The back of a robot's turning shoulder needs a removable hood over its motor. Take x forward and y left from the waist axis, and z up from the bench. The shoulder casting ends at x = -6, where it is 232 mm wide over its side covers. Its round base, Ø193, has its top at z = 164. The motor fills x = -70 to -9, y = -62 to 48 and z = 167 to 227. Between y = -65 and 58 the upper arm swings back overhead, down to z = 240 over the motor and z = 237.5 at x = 25, and there the casting is open above as far as a sill at x = 23, whose top is at z = 229. Two M4 threads face backward at x = -86, y = ±22, z = 178. IP30 applies, and 1000 a year are wanted.

A domed shell of this size at 1000 a year suits injection moulding. PC-ABS is tough and takes paint. The wall is 2.5 mm, and the hood opens forward, so the mould parts at the seam.

The seam lies at x = -7, a 1 mm gap from the casting. From there the hood closes backward as a half ellipse to x = -97, with its edges rounded to 16.5 mm, and a skirt comes down flush with the round base. Its lower edge leans with the draft, and stays about 0.6 mm above the base at the back. Toward the seam it runs 1 mm outside the base, and hangs down to z = 161.

The top has a notch under the swinging arm, at z = 232.5, which rises with the draft to 233.2 at the seam. That keeps more than 6.5 mm from the arm, and the wall beneath still clears the motor by more than 1 mm. From the notch a tongue, 2.4 mm thick, runs forward over the sill to x = 25 and shuts the casting's open top without a screw. Its end passes more than 4 mm under the arm. The two M4 screws sit in deep wells at the back, on 3 mm floors.

The part in CadQuery (millimetres):

```python
"""Shoulder hood."""

import math
import cadquery as cq

BACK = (-1, 0, 0)
CLEAR = {2.5: 2.9, 3: 3.4, 4: 4.5, 5: 5.5, 6: 6.6}
DRAFT = math.tan(math.radians(1.1))
MOULD_DRAFT = 0.8
COVER_WALL = 2.5
SEAM = 1
SHOULDER_OFFSET, SHOULDER_HEIGHT = 95, 270
J2_AT = (SHOULDER_OFFSET, SHOULDER_HEIGHT)
SHOULDER_SIDE = [(8, 335, 176), (*J2_AT, 68), (-45, 308.5, -74), (-130, 209, 20), (-130, 180.5, 20)]
SHOULDER_RIGHT, SHOULDER_LEFT, SHOULDER_SEAM, SHOULDER_HALF, DOME_R = -65, 58, 99, 116, 16.5
RING_R = 96.5
RING_TOP = 164
HOOD_SEAM, HOOD_LENGTH, HOOD_TOP, HOOD_TONGUE = -6, 91, 232.5, 26
HOOD_SCREWS, HOOD_LUG = [(-22, 178), (22, 178)], -86


def prism(circles, y0, y1, inset=0):
    """The outline of a ring of circles and their tangents, anticlockwise, extruded from y0 to y1."""
    runs = []
    for (ax, az, ra), (bx, bz, rb) in zip(circles, circles[1:] + circles[:1]):
        way = math.atan2(bz - az, bx - ax) + math.asin((ra - rb) / math.hypot(bx - ax, bz - az))
        out_x, out_z = math.sin(way), -math.cos(way)
        start = (ax + out_x * (ra - inset), az + out_z * (ra - inset))
        end = (bx + out_x * (rb - inset), bz + out_z * (rb - inset))
        runs.append((start, end))
    outline = cq.Workplane("XZ", origin=(0, y1, 0)).moveTo(*runs[0][0])
    for (_, end), (following, _) in zip(runs, runs[1:] + runs[:1]):
        outline = outline.lineTo(*end).tangentArcPoint(following, relative=False)
    return outline.close().extrude(y1 - y0)


def moulded_pin(foot, way, d, length=40):
    top = d / 2 + length * math.tan(math.radians(MOULD_DRAFT))
    return cq.Solid.makeCone(d / 2, top, length, cq.Vector(foot), cq.Vector(way))


def screw_well(foot, way, screw):
    """The hole through the floor of a moulded boss, and the well above it."""
    return [
        moulded_pin(foot, way, CLEAR[screw], 3),
        moulded_pin(cq.Vector(foot) + cq.Vector(way) * 3, way, 1.7 * screw + 1),
    ]


def shoulder_dome(inset=0):
    """The shoulder over its covers: the side outline, elliptic behind in plan, with round edges."""
    half = SHOULDER_HALF - inset
    plan = (
        cq.Workplane("XY", origin=(0, 0, 100))
        .moveTo(HOOD_SEAM, half)
        .ellipseArc(HOOD_LENGTH - inset, half, 90, 270)
        .lineTo(200, -half)
        .lineTo(200, half)
        .close()
        .extrude(300)
    )
    return (
        prism(SHOULDER_SIDE, -130, 130, SHOULDER_SEAM * DRAFT + inset)
        .intersect(plan)
        .edges("not (|Y or |Z)")
        .fillet(DOME_R - inset)
    )


def hood_notch(grow=0):  # the upper arm's back dips in here
    return (
        cq.Workplane("YZ", origin=(-60, 0, 0))
        .moveTo(SHOULDER_RIGHT - 1 - grow, HOOD_TOP - grow)
        .rect(SHOULDER_LEFT - SHOULDER_RIGHT + 2 + 2 * grow, 60, centered=False)
        .extrude(60, taper=MOULD_DRAFT)
    )


def hood_dome(inset=0):
    """Behind, a skirt comes down flush with the shoulder's ring."""
    skirt = cq.Workplane("XY", origin=(0, 0, RING_TOP - 1)).circle(RING_R - inset).extrude(DOME_R + 1)
    return shoulder_dome(inset).union(skirt)


def hood_underside():
    """The room under the hood's lower edge, which clears the shoulder's ring."""
    return (
        cq.Workplane("XZ")
        .polyline([(0, -15), (RING_R + 1, -15), (RING_R + 1, 0), (RING_R - 7, 3), (RING_R - 7, 6), (0, 6)])
        .close()
        .revolve(360, (0, 0, 0), (0, 1, 0))
        .rotate((0, 0, 0), (0, 1, 0), -MOULD_DRAFT)
        .translate((0, 0, RING_TOP + 1.6))
    )


lugs = [(HOOD_LUG, y, z) for y, z in HOOD_SCREWS]

room = hood_dome(COVER_WALL).cut(hood_notch(COVER_WALL))
for at in lugs:
    room = room.cut(cq.Workplane(obj=moulded_pin(at, BACK, 11)))

front = cq.Workplane("YZ", origin=(HOOD_SEAM - SEAM, 0, 0)).rect(400, 1000).extrude(300)
tongue = (
    cq.Workplane("YZ", origin=(HOOD_SEAM - SEAM, 0, 0))
    .moveTo(SHOULDER_RIGHT + 1, HOOD_TOP - 1.7)
    .rect(SHOULDER_LEFT - SHOULDER_RIGHT - 2, COVER_WALL - 0.1, centered=False)
    .extrude(HOOD_TONGUE - HOOD_SEAM, taper=0.6)
)

part = hood_dome().cut(room).cut(hood_notch()).cut(front).union(tongue).cut(hood_underside())
for at in lugs:
    for pin in screw_well(at, BACK, 4):
        part = part.cut(cq.Workplane(obj=pin))

result = part
```
